In a robot's forked forearm, the wrist swings between two cheeks. A reducer carries one side; this part carries the other and also houses a small cross shaft on the same axis.

Datum: the cheek's outer face, z = 0, outwards positive.
- Cheek: 5 thick, bore 28, four M3 threads on a 37 circle, flat face 47 across.
- Wrist: a 25 × 37 × 7 bearing at z −20 to −13 and a 25 mm lip seal at −12.6 to −7.6. The reducer fixes the wrist's axis, which can lie 0.1 to 0.2 off the cheek's bore.
- Cross shaft: 8 mm, in two 8 × 16 × 5 bearings. Its collar bears at z = 3.5, its gear's shim at −25.5. A pulley turns from z = 4.5.
- Load: 600 N on the journal at peak (44 N m over 73.5 mm).
- Grease inside; 50 a year.

All its surfaces share one axis, so it is turned, from 6061-T6. The journal is 24.98: the wrist's bearing slides on it, and the part draws out by hand. Hard anodising gives the lip seal a surface that lasts.

In the cheek it is only 27.4 across, and the 3.4 holes leave 0.2 round the M3 screws. It can therefore centre itself in the wrist's bearing before it is tightened. A close fit in the cheek would set two axes against each other.

The part runs from z = −25.5 to 3.5, so both small bearings sit flush with its ends, against collar and shim, with 24 mm between their middles. Their seats are 15.99 for a light press; the 13.5 bore between them leaves shoulders. The flange, 46 across and 3.5 thick, stays 1 mm clear of the pulley. Bending is slight: 600 × 16.5 / 1,400 = 7 MPa.

CAD program (CadQuery, mm):

```python
"""Wrist trunnion."""

import cadquery as cq

TINES_GAP, TINES_BOSS = 43, 48
MITRE_BACK = 22
MITRE_SHIM = 0.5
JOURNAL, EYE, FLANGE, T, PCD, N, BORE = 25, 28, 46, 3.5, 37, 4, 13.5
TRUNNION_FLOAT = 0.3
CLEAR_M3 = 3.4
SEAT_688 = 15.99 / 2  # 16 N7

# Z = 0 is the face that bears on the cheek. The journal is g6: its bearing floats on it, and it draws out by hand.
end = MITRE_BACK + MITRE_SHIM - TINES_BOSS
step = TINES_GAP - TINES_BOSS
j = JOURNAL / 2 - 0.01
p = EYE / 2 - TRUNNION_FLOAT
r = BORE / 2

# (radius, height)
profile = [
    (j - 0.5, end), (j, end + 1), (j, step),
    (p - 0.4, step), (p, step + 0.4), (p, 0),
    (FLANGE / 2, 0), (FLANGE / 2, T - 0.5), (FLANGE / 2 - 0.5, T),
    (8.3, T), (SEAT_688, T - 0.3), (SEAT_688, T - 5),
    (r, T - 5), (r, end + 5),
    (SEAT_688, end + 5), (SEAT_688, end + 0.3), (8.3, end),
]

result = (
    cq.Workplane("XZ")
    .polyline(profile)
    .close()
    .revolve(360, (0, 0, 0), (0, 1, 0))
    .faces(">Z")
    .workplane(origin=(0, 0, 0))
    .polarArray(PCD / 2, 0, 360, N)
    .hole(CLEAR_M3)
)
```
